- Sloping roof over a sweeper's litter bin; it carries the dust filter's box and is welded into the frame.
- Coordinates lie in the deck's own plane: x from the centre line, s toward the rear.
- A cross wall bounds it in front at s −86.5. Side walls, inner faces x ±226, reach below the deck ahead of s 3 and stand on it behind.
- Bin walls below: inside at x ±288, rear at s 270, corners of radius about 100. A foam seal under the deck closes on them.
- Filter: 300 × 170 mm, centred at s 95, put in from below. Its four thumb screws, 16 mm heads, sit at 326 × 90 pitch.
- Filter box: M4 rubber mounts, 14 mm across, at 382 × 110 pitch; about 2.2 kg, shaken with 137 N at 50 Hz.
- Bin latch: a 3 mm bolt passes at x 222.7 to 225.7, s 10 to 26.5.
- A motor cable passes near each side wall.
- 2,000 a year.

A light box on rubber mounts asks little of this deck, so 2 mm S235 is enough, laser-cut flat and welded in at the frame's slope.

In front it is 452 mm wide and fits between the side walls. Further back, where the walls stand on it, it widens to 572 mm, and stops short of the bin's walls, so that only foam touches them.

The filter's opening is 346 × 176 mm. The length comes from the thumb screws: 326 + 16 = 342 mm over their heads. The width leaves 3 mm each side of the filter. The mounts' holes are 6 mm, to centre the collars of M4 weld nuts underneath, since 2 mm is thin for a thread under vibration.

The latch bolt gets a slot of 4.8 × 17.4 mm, longer than the bolt because it passes at an angle. Two 18 mm holes take grommets for the motor cables. A tab on each side enters the side wall and sets height and slope before welding.

CAD program (CadQuery, mm):

```python
"""Filter deck. It roofs the bin, carries the filter box and guides the latch bolt; built flat, its top at z = 0."""

import math
import cadquery as cq

SIDES = (1, -1)  # left, right


def sin(degrees):
    return math.sin(math.radians(degrees))


def cos(degrees):
    return math.cos(math.radians(degrees))


def both(half):
    """A symmetric outline from its half at +u."""
    return [*half, *((-u, v) for u, v in reversed(half))]


def pairs(points):
    return [(side * u, v) for u, v in points for side in SIDES]


def grid(u, v, at=(0, 0)):
    return [(at[0] + a * u / 2, at[1] + b * v / 2) for a in SIDES for b in SIDES]


def rect(u0, u1, v0, v1):
    return [(u0, v0), (u1, v0), (u1, v1), (u0, v1)]


RIM_AT, RIM_SLOPE = (192, 231), 17.5  # the seam over the bin: a point on it, and its rise
BIN_WALL = 3.5
SIDE_X, PLATE, SHEET = 226, 3, 2  # inner face of the side plates; the two usual thicknesses of the frame's steel
SIDE_OUT = SIDE_X + PLATE
BULKHEAD_Y = 105
SEAL = 3
WHEEL_LEAD = (211, 125)
LEAD_HOLES = (18, 18, 26, 10)
NUT_HOLE = {4: 6, 5: 7, 6: 8, 8: 10.5}  # the sheet's hole, which centres the nut by its collar
DECK_TAB = (140, 170)
LATCH_FRONT, LATCH_WIDTH = RIM_AT[0] + 4 + BIN_WALL + 1.2, 15
FILTER_AT = (0, 95)
BOX_SCREWS = grid(382, 110, FILTER_AT)


def on_slope(plan):
    """A plan (x, y) as it lies in the slope of the bin's rim."""
    return [(x, (y - RIM_AT[0]) / cos(RIM_SLOPE)) for x, y in plan]


shift = (SEAL + SHEET) * sin(RIM_SLOPE)
front = BULKHEAD_Y + PLATE + shift
deck_plan = on_slope(both([(SIDE_X, front), (SIDE_X, RIM_AT[0] + 3.5), (286, RIM_AT[0] + 3.5), (286, 445)]))
tabs = on_slope(rect(-SIDE_OUT, SIDE_OUT, DECK_TAB[0] + shift, DECK_TAB[1] + shift))
latch_slot = on_slope(rect(SIDE_X - PLATE - 0.8, SIDE_X + 1, LATCH_FRONT + 0.3, LATCH_FRONT + LATCH_WIDTH + 1.9))

filter_way = (
    cq.Workplane("XY")
    .center(*FILTER_AT)
    .rect(346, 176)
    .extrude(-SHEET)
    .edges("|Z")
    .fillet(5)
)

deck = (
    cq.Workplane("XY")
    .polyline(deck_plan).close()
    .extrude(-SHEET)
    .edges("|Z and >Y")
    .fillet(99)
    .union(cq.Workplane("XY").polyline(tabs).close().extrude(-SHEET))
    .cut(filter_way)
    .cut(cq.Workplane("XY").polyline(latch_slot).close().extrude(-SHEET))  # for the latch bolt
    .cut(cq.Workplane("XY").pushPoints(BOX_SCREWS).circle(NUT_HOLE[4] / 2).extrude(-SHEET))
    .cut(cq.Workplane("XY").pushPoints(on_slope(pairs([WHEEL_LEAD]))).circle(LEAD_HOLES[0] / 2).extrude(-SHEET))
)

result = deck
```
